A module sits in a cage, held by two sprung flaps (6 N each) that stand before shoulders at x=38.6, one on each side. Design the piece that lifts them when pulled 1.6 mm forward. Datum in mm: nose face x=0, nose underside z=0, centreline y=0.

- Shoulders reach out to y=8.675. Nothing may stand beyond y=9.175.
- Side grooves: floor y=8.625, stepping in to 7.675 before the shoulders; z 2.45–8.75, but only to 7.45 ahead of x=1.6. Between the shoulders they continue at z 4.45–6.75 to x=41.1. Over x 35–38.6 a slot rises to z=9.25 behind a lip at about y=8.3.
- Under the nose: a recess 0.5 deep, to x=7.2, that runs up both sides into the grooves; its rear ends there stop the return.
- Two springs, diameter 1.8, lie along x at y ±7.6, z=5.6; their rear ends rest at x=25.3. Their pockets open into the grooves and reach in to y=6.6, over x 16.5–26.1 and z 4.6–6.75.
- A soft handle is moulded on in front of the nose, in rails centred on y ±8.25; pull up to 30 N.

Yearly need: 200,000.

Both flaps must lift together, so two arms hang on one bridge under the nose. All of it is 0.4 mm half-hard 304 strip from a progressive die, with inside bends of one thickness.

Each arm dips 1 mm for its flap, which leaves the shoulder 0.5 mm proud of the dip. A tip 2 mm high passes between the shoulders and carries a 28° ramp that lifts 0.9 mm. A steeper ramp would cost more pull. A flap 2 mm from the tip's root gives 12/0.053 = 225 MPa before the corners add theirs, hence half-hard.

A tongue bent inward from a window in each arm carries a spring. A step at x = 3.2 meets the groove's shallow front part after 1.6 mm. A small tab on top of each arm runs behind the lip and keeps the arm in.

The ears step in 0.7 mm to lie in the middle of the handle's rails, and a 2.6 mm hole in each keys the moulding.

The part in CadQuery (millimetres):

```python
"""Latch slider. Two arms on a bridge. The cage's flaps drop into the arms' dips; the tips' ramps lift them out."""

import cadquery as cq
import math

WIDTH, HEIGHT = 18.35, 8.5
NOSE_L, NOSE_STEP = 20, 1.5
LENGTH = NOSE_L + 52.4
NOSE_H = HEIGHT + 2 * NOSE_STEP
STOP_X = LENGTH - 4.2  # meets the cage's stop tab
SHOULDER_X = STOP_X - 29.6  # the cage's latch flaps stand before it
STRIP = 0.4
BEND_R = 0.4
PLAY = 0.1
STROKE = 1.6
ARM_Z, ARM_H, ARM_Y = 5.6, 6, (WIDTH - STRIP) / 2
BRIDGE_L, LUG_L, STEP_Z = 7.2, 1.6, 7.3
DIP, DIP_FROM, DIP_TO = 1, 30.6, 36.8
ARM_TOP, ARM_END, TIP_H, TIP_END = ARM_Z + ARM_H / 2, SHOULDER_X - 0.4, 2, 40.9
RAMP_X, RAMP_ANGLE, RAMP_H = SHOULDER_X - 0.1, 28, DIP - PLAY
GUIDE_X, GUIDE_TOP = DIP_TO + 0.3, ARM_TOP + 0.55  # a tab that runs behind a lip of the cover and holds the arm in
WINDOW_X, WINDOW_L, WINDOW_H = 24.4, 3.5, 2.4
FINGER_X, FINGER_H, FINGER_Y = 25.3, 1.4, 6.9  # the bent tongue that carries a spring
EAR_Z, EAR_END, EAR_HOLE_X, EAR_HOLE = 2, -6.8, -4.4, 2.6
JOGGLE, JOGGLE_X, JOGGLE_ANGLE = 0.7, -0.35, 35
ARM_PATH = [(EAR_END, ARM_Y - JOGGLE), (JOGGLE_X - JOGGLE / math.tan(math.radians(JOGGLE_ANGLE)), ARM_Y - JOGGLE), (JOGGLE_X, ARM_Y),
            (DIP_FROM, ARM_Y), (DIP_TO, ARM_Y - DIP), (RAMP_X, ARM_Y - DIP),
            (RAMP_X + RAMP_H / math.tan(math.radians(RAMP_ANGLE)), ARM_Y - DIP + RAMP_H), (TIP_END, ARM_Y - DIP + RAMP_H)]
ARM_OUTLINE = [(BRIDGE_L, ARM_Z - ARM_H / 2), (ARM_END, ARM_Z - ARM_H / 2), (ARM_END, ARM_Z - TIP_H / 2), (TIP_END, ARM_Z - TIP_H / 2),
               (TIP_END, ARM_Z + TIP_H / 2), (ARM_END, ARM_Z + TIP_H / 2), (ARM_END, GUIDE_TOP), (GUIDE_X, GUIDE_TOP), (GUIDE_X, ARM_TOP),
               (LUG_L + STROKE, ARM_TOP), (LUG_L + STROKE, STEP_Z), (EAR_END, STEP_Z), (EAR_END, EAR_Z), (0, EAR_Z)]
ARM_CORNER_R = 0.2


def bent_strip(workplane, path):
    """Draws the strip's section around its centre line, with a bend at each corner."""
    points = [cq.Vector(x, y) for x, y in path]
    outline = workplane.moveTo(*path[0])
    for side in (points, points[::-1]):  # out along one face, back along the other
        runs = [(b - a).normalized() for a, b in zip(side, side[1:])]
        offsets = [cq.Vector(-run.y, run.x) * (STRIP / 2) for run in runs]
        start, end = side[0] + offsets[0], side[-1] + offsets[-1]
        outline = outline.lineTo(start.x, start.y)
        for i, corner in enumerate(side[1:-1]):
            reach = (BEND_R + STRIP / 2) * math.tan(runs[i].getAngle(runs[i + 1]) / 2)
            bend_from = corner - runs[i] * reach + offsets[i]
            bend_to = corner + runs[i + 1] * reach + offsets[i + 1]
            outline = outline.lineTo(bend_from.x, bend_from.y).tangentArcPoint(bend_to, relative=False)
        outline = outline.lineTo(end.x, end.y)
    return outline.close()


side = (
    cq.Workplane("XZ")
    .polyline([(0, BEND_R + STRIP), (BRIDGE_L, BEND_R + STRIP), *ARM_OUTLINE])
    .close()
    .extrude(-WIDTH)
    .edges("|Y")
    .filter(lambda e: e.Center().z > 1)
    .fillet(ARM_CORNER_R)
)
window = (
    cq.Workplane("XZ")
    .moveTo(WINDOW_X + WINDOW_L / 2, ARM_Z)
    .rect(WINDOW_L, WINDOW_H)
    .extrude(-WIDTH)
    .edges("|Y")
    .fillet(ARM_CORNER_R)
)
ear_hole = cq.Workplane("XZ").moveTo(EAR_HOLE_X, (EAR_Z + STEP_Z) / 2).circle(EAR_HOLE / 2).extrude(-WIDTH)
finger = bent_strip(
    cq.Workplane("XY", origin=(0, 0, ARM_Z)),
    [(WINDOW_X, ARM_Y), (FINGER_X + STRIP / 2, ARM_Y), (FINGER_X + STRIP / 2, FINGER_Y)],
).extrude(FINGER_H / 2, both=True)
arm = (
    bent_strip(cq.Workplane("XY"), ARM_PATH)
    .extrude(NOSE_H)
    .intersect(side)
    .cut(window)
    .cut(ear_hole)
    .union(finger)
)

bridge = bent_strip(
    cq.Workplane("YZ"),
    [(-ARM_Y, EAR_Z - 0.5), (-ARM_Y, STRIP / 2), (ARM_Y, STRIP / 2), (ARM_Y, EAR_Z - 0.5)],
).extrude(BRIDGE_L)
slider = bridge.union(arm).union(arm.mirror("XZ"))

result = slider
```
